- The lowest part of an inspection microscope: it holds the front lens and faces the work.
- Datum: the end face of the housing above.
- Housing: male M24 x 0.5 thread, 4 mm long, with a 19 mm bore.
- Lens: 18 mm across, 4 mm edge, faces bulging 0.3 mm. Its lower edge sits 7.5 mm below the datum. It needs 16 mm of clear opening.
- Below it: at least 80 mm must stay free for tools. The work is sharp 100 mm or so under the lens's upper face, so every millimetre of depth counts.
- Screwed on and off by hand; tools and fingers will knock it.
- Dusty bench. Yearly need: 3,000.

The cell should add little below the glass but still guard it. Its lip is 1 mm thick with a 16 mm opening, so the bulged face stays 0.7 mm inside the rim and a flat tool cannot touch it. The whole cell is 8.5 mm high.

The lens drops in from above to an 18.06 mm seat, with room for cement. The seat grips only the lower 2 mm of the edge. Above it the bore opens to 23.5 mm, which gives the threading tool its run-out, and the top of the glass reaches into the housing's 19 mm bore. Overlapping the two keeps the cell short.

The M24 x 0.5 thread is 4.5 mm deep, so the faces meet before the 4 mm stud bottoms. A 28 mm band at the lower end is knurled for the fingers, and the lower corner is bevelled.

It is turned from 6061 aluminium and anodised black.

The model, in OpenSCAD:

```openscad
// Objective cell, from its lower rim at z = 0 up to the housing's face, the brief's datum, at z = NOSE_H.

$fn = 96;

EDGE = 0.3;
SHORT_EDGE = 0.2;  // on the steps that are only 1 long
CEMENT = 0.06;  // a seat is this much wider than its glass

M24F = 24;
M24F_PITCH = 0.5;
OBJECTIVE_D = 18;
OBJECTIVE_SEAT = 1;
NOSE_H = 8.5;

stop_r = 16 / 2;
seat_r = (OBJECTIVE_D + CEMENT) / 2;
thread_r = M24F / 2;
runin_r = (M24F - M24F_PITCH) / 2;
nut_z = NOSE_H - 5.5;

outside = [
    [26.5 / 2, 0],
    [28 / 2, 1],
    [28 / 2, 4.5],
    [27.5 / 2, 5],
    [27.5 / 2, NOSE_H - EDGE],
    [27.5 / 2 - EDGE, NOSE_H],
];
bore = [
    [stop_r + SHORT_EDGE, 0],
    [stop_r, SHORT_EDGE],
    [stop_r, OBJECTIVE_SEAT - SHORT_EDGE],
    [stop_r + SHORT_EDGE, OBJECTIVE_SEAT],
    [seat_r, OBJECTIVE_SEAT],
    [seat_r, nut_z - EDGE],
    [seat_r + EDGE, nut_z],
    [runin_r, nut_z],
    [runin_r, nut_z + 1 - SHORT_EDGE],
    [runin_r + SHORT_EDGE, nut_z + 1],
    [thread_r, nut_z + 1],
    [thread_r, NOSE_H],
];

function reverse(points) = [for (i = [len(points) - 1 : -1 : 0]) points[i]];

rotate_extrude()
    polygon(concat(outside, reverse(bore)));
```
